Fixed mast upright, battery side, of a pallet stacker. Heights are from the floor, sideways sizes from the upright's outer face. It stands on a solid steel leg whose top is at 80. Two guide rollers, 47 diameter and 25 wide, run up inside it, centred 35 inboard. At full lift they sit at 940 and 1,840 and press fore and aft with 5.3 kN each. The bending moment below them is 4.8 kN·m. The moving mast's rail begins 51 inboard; two bars welded to it, 30 wide fore and aft, run inside the upright and reach to 26 inboard. A chassis plate backs the front face up to about 700. A cross tie meets the front at 1,720, and a strap wraps the upright from 1,870 to 1,950. A clear guard lies on the front face, with M5 screws 9 inboard at 1,220 and 1,650. Door hinges sit on the outer face at 200 to 260 and 460 to 520. Dry indoor use; 300 a year.

The rollers need two parallel tracks and the moment needs depth, and a rolled channel gives both. I take 76 x 48 x 14 in S355, open toward the midline and sawn from 80 to 1,950. Its flanges stand 48 apart for the 47 mm rollers and reach 48 inboard, which covers the full roller width and leaves 3 mm to the moving rail. The bars on that rail clear each flange by 9 mm and the web by 12.

The section modulus is 38 cm³, so 4.8 kN·m gives 126 MPa.

That moment still acts at the foot, so web and flanges are ground there to a 45° bevel with a 1 mm land, for a full butt weld to the leg.

The two M5 guard holes are 11 deep and enter the front edge of the web, clear of the tracks. Both lie above 940, where the moment is already falling. Nothing is drilled below that.

The model, in build123d:

```python
"""Outer rail A."""

from functools import cache
from build123d import *

PITCH = {3: 0.5, 4: 0.7, 5: 0.8, 6: 1, 8: 1.25, 10: 1.5, 12: 1.75, 16: 2, 20: 2.5}
ROOT_FACE = 1
FLOOR_GAP = 30
RAIL_D = 76
RAIL_W = 48
RAIL_T = 14
OUTER_Y = 347
OUTER_TOP = 1950
GUARD_SCREW_Y = 338
GUARD_SCREW_Z = (1220, 1650)
RAIL_TAP = 11
LEG_H = 50
LEG_TOP = FLOOR_GAP + LEG_H
CUT = Mode.SUBTRACT


def outline(points, plane=Plane.XY):
    """A polygon; a third number rounds that corner."""
    area = sum(a[0] * b[1] - a[1] * b[0] for a, b in zip(points, points[1:] + points[:1]))
    points = points if area > 0 else points[::-1]
    with BuildSketch(plane) as sketch:
        Polygon(*[p[:2] for p in points], align=None)
        for x, y, r in [p for p in points if len(p) > 2 and p[2]]:
            fillet(sketch.vertices().sort_by_distance((x, y, 0))[0], r)
    return sketch.sketch


def pad(size, r=0, at=(0, 0), plane=Plane.XY):
    """A rectangle about a point, with round corners."""
    return outline([(at[0] + u * size[0] / 2, at[1] + v * size[1] / 2, r) for u, v in ((-1, -1), (1, -1), (1, 1), (-1, 1))], plane)


def toward(point, way):
    """A place whose Z points that way."""
    return Plane(origin=point, z_dir=way).location


def block(xs, ys, zs, mode=Mode.ADD):
    with Locations((sum(xs) / 2, sum(ys) / 2, sum(zs) / 2)):
        Box(abs(xs[1] - xs[0]), abs(ys[1] - ys[0]), abs(zs[1] - zs[0]), mode=mode)


def boss(d, point, way, length, mode=Mode.ADD):
    with Locations(toward(point, way)):
        Cylinder(d / 2, length, align=(Align.CENTER, Align.CENTER, Align.MIN), mode=mode)


def blind(m, point, way, depth, pitch=None):
    """A blind tapped hole, with the tap drill three pitches deeper."""
    pitch = pitch or PITCH[m]
    boss(m, point, way, depth, CUT)
    boss(m - pitch, point, way, depth + 3 * pitch, CUT)


X = Vector(1, 0, 0)


def guard_taps(side):
    return [(side * RAIL_D / 2, OUTER_Y - GUARD_SCREW_Y, z) for z in GUARD_SCREW_Z]


RAIL_BEVEL = RAIL_T - ROOT_FACE


def outer_rail(side):
    """Web and flanges are bevelled from outside for the butt weld to the leg."""
    with BuildPart() as p:
        extrude(pad((RAIL_D, RAIL_W), at=(0, RAIL_W / 2), plane=Plane.XY.offset(LEG_TOP)), OUTER_TOP - LEG_TOP)
        chamfer(p.edges().group_by(Axis.Z)[0].sort_by(Axis.Y)[:3], RAIL_BEVEL)
        block((RAIL_T - RAIL_D / 2, RAIL_D / 2 - RAIL_T), (RAIL_T, RAIL_W), (LEG_TOP, OUTER_TOP), CUT)
        for point in guard_taps(side):
            blind(5, point, -side * X, RAIL_TAP)
    return p.part


@cache
def make_outer_rail_a():
    return outer_rail(-1)


result = make_outer_rail_a()
```
